In a robot's serving rack, the lower pan sits in a flat stainless frame, 4.8 mm thick, between two upright side plates. The frame goes in as a finished unit after the rest of the rack is welded. Design the piece that joins it to a side plate; there is one at each side, 400 a year.

Heights are from the side plate's lower edge. The plate is 1.9 thick and 216 long, with two 4.5 mm holes at 19 high, 98 either side of its middle. M4 × 6 button screws come through them from outside. A decorative opening in the plate starts at 37, and your part shouldn't show in it. The frame's edge is 212 long, lies from 0.8 to 5.6 high and stops 1.9 mm short of the plate's inner face.

A guest leaning on the pan puts about 200 N down on the front screw. Everything gets washed with kitchen cleaners.

The gap between frame and side plate is 1.9 mm, so a flat strip of 1.9 mm sheet fills it: welded to the frame on one side, screwed to the plate on the other. It is stainless 304, like the frame it is welded to, and gets polished with it. Laser cutting gives the whole outline.

The strip is 212 mm long, the frame's own length, and its lower edge is flush with the frame's underside, so the weld can run along below, out of sight. It reaches up to 29 mm. That leaves 10 mm of metal above the screws' centres and keeps it 8 mm under the decorative opening.

Sheet this thin holds too little thread for an M4 screw, and loose nuts would have to be held from inside while the frame is lined up. I therefore make two 5.4 mm holes, 98 mm either side of the middle, for pressed-in self-clinching nuts. They must be the precipitation-hardened stainless type, as ordinary ones are too soft to bite into 304. The 200 N on one M4 screw is about 23 MPa in shear.

CAD program (OpenSCAD, mm):

```openscad
/* Ledge, lying flat. x runs along it from its middle; y is the height above the floor the robot stands on, with the side plate's lower edge at y = 851;
z = 0 is the face that lies on the side plate's inside, and z runs inward to the frame. */

$fn = 96;

PLATE = 4.76;
SHEET = 1.9;
PAN_EDGE = 2.4;
FRAME_THICK = PLATE;
PAN_ZS = [1058, 859];
FRAME_ZS = [for (z = PAN_ZS) z - PAN_EDGE - FRAME_THICK];
LEDGE_LENGTH = 212;
LEDGE_SCREW_U = 98;
LEDGE_SCREW_Z = 870;
LEDGE_TOP = 880;
LEDGE_CORNER = 2;
CLINCH_HOLE = 5.4;  // self-clinching nuts: hole

function pair(x, y = 0) = [[x, y], [-x, y]];

LEDGE_SCREWS = pair(LEDGE_SCREW_U, LEDGE_SCREW_Z);

module holes(d, at) {
    for (p = at)
        translate(p) circle(d = d);
}

module outline() {
    hull() {
        translate([-LEDGE_LENGTH / 2, FRAME_ZS[1]])
            square([LEDGE_LENGTH, LEDGE_TOP - LEDGE_CORNER - FRAME_ZS[1]]);
        for (p = pair(LEDGE_LENGTH / 2 - LEDGE_CORNER, LEDGE_TOP - LEDGE_CORNER))
            translate(p) circle(r = LEDGE_CORNER);
    }
}

module ledge() {
    linear_extrude(height = SHEET)
        difference() {
            outline();
            holes(CLINCH_HOLE, LEDGE_SCREWS);
        }
}

ledge();
```
